Six thin wires run along the hollow right front arm of a folding drone, and the arm's open underside has to be closed over them after they are laid; 60,000 covers are needed a year. Distances are from the arm's hinge axis, heights from the floor. The ABS arm's lower edges lie at 41.1 mm out to 14 mm, drop to 36.8 at 20.3, and then fall gently to 35.4 at 73 and more steeply to 34.4 at 78.5, from where they run level. The hub's underside, at 39.7 mm, ends 6.5 mm out, and a round motor pod of 9.4 mm radius is centred at 88.5 mm. The arm is 9.2 to 10.6 mm wide and flares near the pod; its walls are 1.2 mm, thicker near the hub. Screw bosses stand at 27 and 66 mm, 2.4 mm to one side of the middle. When folded, another arm passes below, up to 31 mm high, and the cover's inner end swings over a ledge of the drone's body at 39.5 mm. Hands grip the arm here to open it.

A hand closes round this strip each time the arm is opened, so it should feel like part of the beam. I give it the beam's own outline and make it 1.4 mm thick, which brings it flush with the hub's underside at 39.7 mm, 0.2 mm above the body's ledge. It follows the arm's step down between 14 and 20.3 mm, where the slope leaves it 1.16 mm thick. ABS, injection moulded, matches the arm.

Two countersunk 1.4 mm screws hold it, with their heads just below the surface, so nothing catches the fingers or the arm that folds beneath. Four short ribs, in pairs at 36 and 54 mm, stand up into the channel 0.1 to 0.2 mm from its walls and keep the edges in line.

The outer end is hollowed to a 9.6 mm radius round the pod. The inner end starts 0.1 mm clear of the hub.

CAD program (build123d, mm):

```python
"""Front cover right."""

import functools
import math
from build123d import *

SMALL_CLEAR = 1.6
FRONT_REACH = 88.5
FRONT_HUB_R = 5.3
FRONT_ARM = [(0, 5.2, 48.5), (9, 5.3, 48.5), (16, 4.6, 48.5), (24, 4.8, 49.6), (44, 4.8, 48.3), (66, 4.7, 46.6), (75, 5, 45.3), (80, 6, 43.6), (84.5, 7.9, 42.4)]  # along, half width, top
FRONT_UNDER = [(-8, 39.7), (14, 39.7), (20.3, 35.4), (73, 34), (78.5, 33), (105, 33)]  # along, underside
FRONT_COVER_SCREWS = [(27, 2.4), (66, 2.4)]
COVER_T = 1.4
COVER_SINK = 0.15
COVER_HEAD = 2.6
POD_R = 9.3
CUT, KEEP = Mode.SUBTRACT, Mode.INTERSECT


def tan(angle):
    return math.tan(math.radians(angle))


def along(points, x):
    """The height of a polyline at x."""
    (x0, z0), (x1, z1) = next((p for p in zip(points, points[1:]) if x <= p[1][0]), points[-2:])
    return z0 + (z1 - z0) * (x - x0) / (x1 - x0)


def spot(axis, s, u, v):
    return Vector({"x": (s, u, v), "y": (u, s, v), "z": (u, v, s)}[axis])


def contour(corners, axis, s):
    """A closed outline square to an axis. A corner is (u, v), or (u, v, r) if it is rounded over r; r = None bows the whole side toward it."""
    points, count = [spot(axis, s, *c[:2]) for c in corners], len(corners)
    sizes = [c[2] if len(c) > 2 else 0 for c in corners]

    def leaves(i, j):
        side = points[j % count] - points[i]
        most = side.length * (0.75 if sizes[j % count] == 0 else 0.49)
        return points[i] + side.normalized() * (sizes[i] * most / (sizes[i] ** 4 + most ** 4) ** 0.25)

    edges = []
    for i, size in enumerate(sizes):
        if size is not None:
            j = (i + 1) % count
            if size:
                edges.append(Edge.make_bezier(leaves(i, i - 1), points[i], leaves(i, j)))
            if sizes[j] is None:
                edges.append(Edge.make_bezier(leaves(i, j), points[j], leaves((j + 1) % count, j)))
            else:
                edges.append(Edge.make_line(leaves(i, j), leaves(j, i)))
    return Wire(edges)


def normals(corners):
    """The inward normal of each side of an anticlockwise outline."""
    return [Vector(a[1] - b[1], b[0] - a[0]).normalized() for a, b in zip(corners, corners[1:] + corners[:1])]


def inset(corners, by):
    """An anticlockwise outline with its sides moved inward, by one amount or by one each."""
    ways, out = normals(corners), []
    by = by if isinstance(by, list) else [by] * len(corners)
    for i, corner in enumerate(corners):
        middle = (ways[i - 1] + ways[i]).normalized()
        across = Vector(-middle.Y, middle.X)
        c, s = ways[i].dot(middle), ways[i].dot(across)
        move = middle * ((by[i] + by[i - 1]) / (2 * c)) + across * ((by[i] - by[i - 1]) * s / (2 * (s * s + 0.05 * (1 - abs(s) * 2) ** 2 * (abs(s) < 0.5))))
        size = corner[2] if len(corner) > 2 else 0
        out.append((corner[0] + move.X, corner[1] + move.Y, size and max(size - min(by[i], by[i - 1]) * s / c, 0.4)))
    return out


def eased(rows, count):
    """Rows at even steps, on curves that pass through the given ones and never overshoot them."""
    steps = [math.hypot(b[0] - a[0], max(abs(v - u) for u, v in zip(a[1:], b[1:]))) for a, b in zip(rows, rows[1:])]
    rates = [[(v - u) / h for u, v in zip(a, b)] for a, b, h in zip(rows, rows[1:], steps)]
    slopes = [rates[0], *([2 * p * q / (p + q) if p * q > 0 else 0 for p, q in zip(a, b)] for a, b in zip(rates, rates[1:])), rates[-1]]
    out = []
    for i in range(count):
        s, k = i * sum(steps) / (count - 1), 0
        while k < len(steps) - 1 and s > steps[k]:
            s, k = s - steps[k], k + 1
        t, h = s / steps[k], steps[k]
        out.append([(1 + 2 * t) * (1 - t) ** 2 * a + t * (1 - t) ** 2 * h * p + t * t * (3 - 2 * t) * b + t * t * (t - 1) * h * q
                    for a, b, p, q in zip(rows[k], rows[k + 1], slopes[k], slopes[k + 1])])
    return out


def lofted(rows, section, axis, count, wall=0.0, opens=()):
    """A smooth solid through section(*row). With wall: the room inside it, which breaks out through the sides listed in opens."""
    rows = eased(rows, count)
    outlines, wires = [section(*row) for row in rows], []
    for k, corners in enumerate(outlines):
        if wall:
            a, b = max(k - 1, 0), min(k + 1, count - 1)
            drift = [Vector(q[0] - p[0], q[1] - p[1]) / (rows[b][0] - rows[a][0]) for p, q in zip(outlines[a], outlines[b])]
            rates = [way.dot(drift[i] + drift[(i + 1) % len(drift)]) / 2 for i, way in enumerate(normals(corners))]
            corners = inset(corners, [-wall if i in opens else wall * min(math.hypot(1, rate), 1.5) for i, rate in enumerate(rates)])
        wires.append(contour(corners, axis, rows[k][0]))
    return Solid.make_loft(wires)


def mirrored(half):
    """An outline from its right half, given from the bottom up."""
    return list(half) + [(-c[0], *c[1:]) for c in half[::-1] if c[0]]


def prism(corners, s0, s1, draft=0.0, axis="z"):
    """An outline extruded from s0 to s1; with draft it narrows on the way, with negative draft it widens."""
    if not draft:
        return Solid.extrude(Face(contour(corners, axis, s0)), spot(axis, s1 - s0, 0, 0))
    if sum(a[0] * b[1] - a[1] * b[0] for a, b in zip(corners, corners[1:] + corners[:1])) < 0:
        corners = corners[::-1]
    if draft < 0:
        corners, s0, s1, draft = inset(corners, abs(s1 - s0) * tan(draft)), s1, s0, -draft
    if any(len(c) > 2 and c[2] != 0 for c in corners):
        return Solid.make_loft([contour(corners, axis, s0), contour(inset(corners, abs(s1 - s0) * tan(draft)), axis, s1)], ruled=True)
    rings = [[spot(axis, s, *c[:2]) for c in ring] for s, ring in ((s0, corners), (s1, inset(corners, abs(s1 - s0) * tan(draft))))]
    sides = [[rings[0][i - 1], rings[0][i], rings[1][i], rings[1][i - 1]] for i in range(len(corners))]
    return Solid(Shell([Face(Wire.make_polygon(ring)) for ring in rings + sides])).fix()


def oblong(u0, u1, v0, v1, r=0):
    (u0, u1), (v0, v1) = sorted((u0, u1)), sorted((v0, v1))
    return [(u0, v0, r), (u1, v0, r), (u1, v1, r), (u0, v1, r)]


def block(x0, x1, y0, y1, z0, z1, draft=0.0, r=0):
    """A rib, pad or pocket that stands on z0."""
    return prism(oblong(x0, x1, y0, y1, r), z0, z1, draft)


def post(u, v, s0, s1, d, draft=0.0, axis="z"):
    """A boss or hole that is d across at s0; with draft it narrows toward s1, with negative draft it widens."""
    plane, length = Plane(origin=spot(axis, s0, u, v), z_dir=spot(axis, s1 - s0, 0, 0)), abs(s1 - s0)
    return Solid.make_cone(d / 2, d / 2 - length * tan(draft), length, plane) if draft else Solid.make_cylinder(d / 2, length, plane)


def arm_skin(rows, under, corner, wall=0.0, ledge=None):
    """An arm's beam, drawn on below its underside; its widths are those at the underside. ledge: how far a step along its top edges goes in, and down."""
    def section(s, half, top):
        z = along(under, max(s, under[0][0]))
        x = half - (top - z) * tan(1)
        edge = [(x + 0.03, top - ledge[1] - 0.2), (x - ledge[0] + 0.03, top - ledge[1]), (x - ledge[0], top, corner)] if ledge else [(x, top, corner)]
        return mirrored([(half + 6 * tan(1), z - 6), *edge])
    return lofted(rows, section, "x", 30, wall, opens=(3,))


@functools.cache
def front_beam(wall=0.0):
    return arm_skin(FRONT_ARM, FRONT_UNDER, 2, wall)


def below(under, lift=0.0):
    """All that lies below an arm's underside, lifted by so much."""
    return prism([(under[0][0], -10), (under[-1][0], -10), *[(s, z + lift) for s, z in under[::-1]]], -25, 25, axis="y")


def countersink(x, y, z):
    """The seat of a cover's screw, in an underside at z."""
    return post(x, y, z - 0.3, z + COVER_SINK + 0.55, COVER_HEAD + 2 * (COVER_SINK + 0.3), 45)


def cover_holes(places):
    add([hole for x, y, z in places for hole in (post(x, y, z - 0.2, z + 3, SMALL_CLEAR), countersink(x, y, z))], mode=CUT)


FRONT_COVER_FROM = FRONT_HUB_R + 1.2


@functools.cache
def make_front_cover_right():
    with BuildPart() as cover:
        add(front_beam())
        add(below(FRONT_UNDER, COVER_T), mode=KEEP)
        add([below(FRONT_UNDER), block(-9, FRONT_COVER_FROM + 0.1, -9, 9, 0, 60), post(FRONT_REACH, 0, 0, 60, 2 * POD_R + 0.6)], mode=CUT)
        add([block(s, s + 6, y - 0.6, y + 0.6, along(FRONT_UNDER, s) + 0.6, along(FRONT_UNDER, s) + COVER_T + 1.2) for s in (36, 54) for y in (-2.8, 2.8)])
        cover_holes([(s, y, along(FRONT_UNDER, s)) for s, y in FRONT_COVER_SCREWS])
    return cover.part


result = make_front_cover_right()
```
